A welding torch, wrapped in a Ø46 sleeve 42 mm long, is held at the end of a robot's bracket by two jaws; this is the jaw fixed to the bracket. Take the torch's axis and the sleeve's mid-height as datum. The bracket's flat foot, 26 mm wide and 42 high, lies 32 mm from the axis, with M5 threads on its centre line at ±12 mm height and Ø4 dowel holes at mid-height, ±8 mm across. The other jaw's four M5 screws arrive at ±29 mm across and ±10.5 mm height, and reach 11 mm past the parting plane. The torch lead tugs with 150 N amid spatter. We build 300 a year.

The jaw must sit on the bracket in a repeatable place, or every taught seam shifts when it is refitted. Two Ø4 dowels pressed into its back locate it, and two M5 screws only clamp.

Those screws go in from the bore, before the torch is fitted. Their counterbores end 28.5 mm from the axis, so a 5 mm head lies 0.5 mm below the Ø46 surface and cannot touch the sleeve. That leaves 3.5 mm of metal under each head.

It is milled from a 6061 block, 76 mm wide and 42 high. The face starts 0.75 mm from the axis, so that two such jaws leave a 1.5 mm gap and grip the sleeve before they meet. Four M5 threads, 11.5 mm deep, take the other jaw's screws. The outer corners are cut off by 20 mm, which saves weight at the end of the arm.

The model, in CadQuery:

```python
"""Clamp saddle."""

import cadquery as cq

TIGHT = -0.02
DOWEL_D = 4
DOWEL_DEPTH = 7
DOWEL_TIGHT = DOWEL_D + TIGHT
CLAMP_W, CLAMP_H, CLAMP_HALF, CLAMP_NOSE, CLAMP_GAP = 76, 42, 32, 36, 1.5
CLAMP_SCREWS = [(y, z) for y in (29, -29) for z in (10.5, -10.5)]
FOOT_SCREWS = (12, -12)
SLEEVE_D = 46
PITCH = {2: 0.4, 2.5: 0.45, 3: 0.5, 4: 0.7, 5: 0.8, 6: 1, 8: 1.25, 16: 2}
CLEAR = {2: 2.2, 2.5: 2.9, 3: 3.4, 4: 4.5, 5: 5.5, 6: 6.6, 8: 9}


def turned(points):
    """A half section (radius, z), revolved about Z."""
    return cq.Workplane("XZ").polyline(points).close().revolve(360, (0, 0, 0), (0, 1, 0))


def drilled_depth(m, depth):
    return depth + 2 * PITCH[m]


def tapped(m, depth):
    """A blind thread from z = 0 downward, with its tap drill's hole below it."""
    core, deep = (m - PITCH[m]) / 2, drilled_depth(m, depth)
    return turned([(0, 0), (m / 2, 0), (m / 2, -depth), (core, -depth), (core, -deep), (0, -deep - 0.5 * core)])


def dowel_hole(d, depth=DOWEL_DEPTH):
    """Blind, from z = 0 downward, for half a dowel."""
    return turned([(0, 0), (d / 2, 0), (d / 2, -depth), (0, -depth - 0.3 * d)])


DOWEL_Y = 8
SADDLE_DOWELS = [(y, 0) for y in (DOWEL_Y, -DOWEL_Y)]


def clamp_half(nose):
    """One jaw on the +X side of the torch."""
    w, slope = CLAMP_W / 2, (CLAMP_W - nose) / 2
    return (
        cq.Workplane("XY")
        .polyline([
            (CLAMP_GAP / 2, -w),
            (CLAMP_HALF - slope, -w),
            (CLAMP_HALF, -w + slope),
            (CLAMP_HALF, w - slope),
            (CLAMP_HALF - slope, w),
            (CLAMP_GAP / 2, w),
        ])
        .close()
        .extrude(CLAMP_H / 2, both=True)
        .cut(cq.Workplane("XY").circle(SLEEVE_D / 2).extrude(CLAMP_H, both=True))
    )


SADDLE_SEAT = 28.5

screw_hole = tapped(5, 11.5).val()
dowel = dowel_hole(DOWEL_TIGHT).val()

result = (
    clamp_half(CLAMP_NOSE)
    .copyWorkplane(cq.Workplane("ZY", origin=(CLAMP_GAP / 2, 0, 0)))
    .pushPoints([(z, y) for y, z in CLAMP_SCREWS])
    .eachpoint(lambda loc: screw_hole.moved(loc), True, combine="cut")
    .copyWorkplane(cq.Workplane("ZY"))
    .pushPoints([(z, 0) for z in FOOT_SCREWS])
    .cboreHole(CLEAR[5], 10, SADDLE_SEAT)
    .copyWorkplane(cq.Workplane("YZ", origin=(CLAMP_HALF, 0, 0)))
    .pushPoints(SADDLE_DOWELS)
    .eachpoint(lambda loc: dowel.moved(loc), True, combine="cut")
)
```
